Each tail wheel of our rover turns in a bearing housing, and something has to hold that housing outside the chain. Please design that support; the run is four a year.

Use the wheel's axis and the plane of the housing's seat as datums. The housing has a pilot 40.97 mm in diameter and 2 mm long, and four M4 screws on a 52 mm circle at 45°. A 14 mm shaft passes through. Inboard, a sprocket's hub ends 14.4 mm from the seat.

The support is held from its inboard side at two places, whose lengths will be cut to suit it. Behind the axis is a cap 50.8 mm high and 9.5 mm thick, with M4 threads 42.8 mm back and 19 mm above and below. Ahead is a 12.7 mm round stay for an M5 screw, 42 mm forward at axle height.

The wheel brings 150 N, 63 mm outboard of the seat. The chain pulls with 224 N, 27 mm inboard.

The housing's seat must be flat, and its pilot must sit true to the fixing holes, or the chain runs crooked. I saw a 99.5 mm length from 7.94 × 50.8 mm 6061 bar and mill bore, recess and holes in one setting.

The bar's height matches the cap's, so those edges need no cutting. Its thickness leaves 6.5 mm to the sprocket's hub.

A 41 mm recess, 2.5 mm deep, takes the housing's pilot with 0.5 mm to spare at its bottom, so the housing seats on its flange. The pilot carries the wheel's and chain's side forces, and the four M4 screws hold the housing against tilting. Their threads go right through the plate. A 24 mm bore leaves 5 mm round the shaft.

The plate is held at both ends, by two M4 screws into the cap and one M5 through the stay into the beam. A plate held only at the cap would twist under the overhung wheel.

The model, in build123d:

```python
"""Bearing cheek. x points up and y back from the wheel's axis, z outboard; the housing's seat lies on z = 0."""

import math
from build123d import *

TAIL_L = 222
SIDES = (-1, 1)
CLEAR = {3: 3.4, 4: 4.5, 5: 5.5, 6: 6.6}
PILOT_D, PILOT_L = 41, 2
HOUSING_PCD = 52
BEAM_L = 260
CHEEK_T, CHEEK_H, CHEEK_FROM, CHEEK_BORE = 7.938, 50.8, 170, 24
CAP_T = 9.525
CAP_EDGE_H = 19
CHEEK_TO = BEAM_L + CAP_T
STAY_U = 180
DOWN = (Align.CENTER, Align.CENTER, Align.MAX)
CUT = Mode.SUBTRACT


def circle_of(pcd):
    """Four bolts on a circle, at 45 degrees."""
    return corners(pcd / 2 / math.sqrt(2), pcd / 2 / math.sqrt(2))


def corners(x, y):
    return [(a * x, b * y) for a in SIDES for b in SIDES]


CHEEK_HOLES = [(s * CAP_EDGE_H, BEAM_L + CAP_T / 2 - TAIL_L) for s in SIDES]

with BuildPart() as cheek:
    with BuildSketch():
        with Locations((0, CHEEK_FROM - TAIL_L)):
            Rectangle(CHEEK_H, CHEEK_TO - CHEEK_FROM, align=(Align.CENTER, Align.MIN))
        Circle(CHEEK_BORE / 2, mode=CUT)
        with Locations(*circle_of(HOUSING_PCD)):
            Circle(4 / 2, mode=CUT)  # M4
        with Locations(*CHEEK_HOLES):
            Circle(CLEAR[4] / 2, mode=CUT)
        with Locations((0, STAY_U - TAIL_L)):
            Circle(CLEAR[5] / 2, mode=CUT)
    extrude(amount=-CHEEK_T)
    Cylinder(PILOT_D / 2, PILOT_L + 0.5, align=DOWN, mode=CUT)

result = cheek.part
```
